Charcoal and logs are loaded into a smoker's firebox, a horizontal drum of 280 mm outside radius and 4 wall, through an opening 420 wide that runs from 8° to 93°, measured from the drum's top toward the front; this curved panel closes it. Border strips on its outside lap the drum's surface, two hinge arms outside and two curved ribs 20 deep inside are welded to it 145 to each side of the middle, and two handle brackets 77 to each side. One hand lifts it, with no counterweight, straight above a live fire; 120 are made a year.

With no counterweight the lid should be light, so I use 3 mm mild steel instead of the drum's 4. The panel then weighs 4.0 kg, not 5.3. The two ribs help a thin sheet keep its curve above the fire.

It is rolled to 277 inside, which brings its outside to 280, flush with the drum. The border strips can therefore lie on lid and drum at one height and seal.

The panel is 416 wide and spans 84.2°. That leaves a gap of 2 to the opening all round, for rolling errors and for growth in the heat, and the strips cover it.

There are no holes, as everything on it is welded. It is laser cut flat, rolled and coated in stove paint.

The model, in CadQuery:

```python
"""Lid plate."""

from math import cos, degrees, radians, sin
import cadquery as cq

SHEET = 3
FIRE_RADIUS = 280
LID = dict(r=FIRE_RADIUS, width=420, top=8, sill=93)
GAP = 2


def span(length, r):
    """The angle of an arc."""
    return degrees(length / r)


def curved(width, r, thickness, start, end):
    """Plate rolled about X to the inside radius r."""

    def at(radius, angle):
        """Point in YZ, its angle taken from +Z towards -Y."""
        return -radius * sin(radians(angle)), radius * cos(radians(angle))

    middle = (start + end) / 2
    outside = r + thickness
    return (
        cq.Workplane("YZ")
        .moveTo(*at(r, start))
        .threePointArc(at(r, middle), at(r, end))
        .lineTo(*at(outside, end))
        .threePointArc(at(outside, middle), at(outside, start))
        .close()
        .extrude(width / 2, both=True)
    )


def window(hatch, grow):
    """Width, top and sill of a hatch's opening, grown all round."""
    angle = span(grow, hatch["r"])
    return hatch["width"] + 2 * grow, hatch["top"] - angle, hatch["sill"] + angle


r = FIRE_RADIUS - SHEET
thickness = SHEET

width, top, sill = window(LID, -GAP)

result = curved(width, r, thickness, top, sill)
```
